We need a mount for the 400 W motor that turns the robot's forearm by a toothed belt. It must let the belt be tensioned by ±2 mm.

Take the motor's axis as datum. The driven pulley's axis is 82 straight above it. The housing has two pads with M6 threads, 44 to each side and 28 up, facing backward. The pads reach from 19 to 36 up, and out to the walls. They are faced by a pocket 3 deep, 108 wide and from 14 to 40 up, with corners of radius 11. The belt's middle runs 16 ahead of the pads, on a pulley 12.6 wide. The motor comes from behind. It has a Ø50 pilot 3 long, four screw holes for M5 on a 70 circle through a 7 mm flange, and a shaft 30 long.

The chamber is 88 wide at 36 below the axis, and widens evenly to 122 at 62 above. The motor weighs 1.7 kg and gives 3.8 N m at peak, about 130 N at the belt. All screws have to be reached from behind. Build rate: 400 a year.

A flat plate between motor and pads does the whole job, so I laser-cut it from 5 mm S235, tap it and zinc-plate it.

The motor's M5 screws come from behind and thread into the plate. Five millimetres gives six turns, and M5 × 12 screws end flush with the front. The shaft then reaches 25 ahead of the pads, while the pulley ends at 22.3. The pilot hole is 50.3.

Two ears reach out to the pads. Their slots are 6.6 wide and allow 2 mm of travel each way, straight toward the driven pulley. The fitter pushes the motor down to tension the belt and tightens two M6 screws.

The plate is 102 wide at the ears and narrows to 62 at the foot, following the chamber. It stays clear of the chamber's walls and of the pocket's round corners at both ends of the adjustment. The round corners set the width: the upper corners of ears 104 wide meet them 1.5 mm up, which takes 0.5 mm of the upward travel. A width of 102 leaves a gap of 0.7 there at the full 2 mm.

CAD program (CadQuery, mm):

```python
"""J4 motor plate."""

import cadquery as cq

CLEAR = {3: 3.4, 4: 4.5, 5: 5.5, 6: 6.6, 8: 9, 10: 11, 12: 13.5, 14: 15.5}
MOTOR_PILOT, MOTOR_CIRCLE, MOTOR_SCREW = 50, 70, 5
PLATE = 5
PLATE_TRAVEL = 2
J4_PLATE_EARS = [(-44, 28), (44, 28)]
J4_PLATE = [(-31, -30), (31, -30), (51, 18), (51, 38), (-51, 38), (-51, 18)]  # the ears clear the pocket's round corners at full travel
J4_PLATE_CORNER = 6
VIA = 0.3  # play of a bulkhead in its hole

result = (
    cq.Workplane("XY")
    .polyline(J4_PLATE)
    .close()
    .extrude(PLATE)
    .edges("|Z")
    .fillet(J4_PLATE_CORNER)
    .faces(">Z")
    .workplane(origin=(0, 0, 0))
    .pushPoints(J4_PLATE_EARS)
    .slot2D(2 * PLATE_TRAVEL + CLEAR[6], CLEAR[6], 90)
    .cutThruAll()
    .faces(">Z")
    .workplane(origin=(0, 0, 0))
    .hole(MOTOR_PILOT + VIA)
    .faces(">Z")
    .workplane(origin=(0, 0, 0))
    .polarArray(MOTOR_CIRCLE / 2, 45, 360, 4)
    .hole(MOTOR_SCREW)
)
```
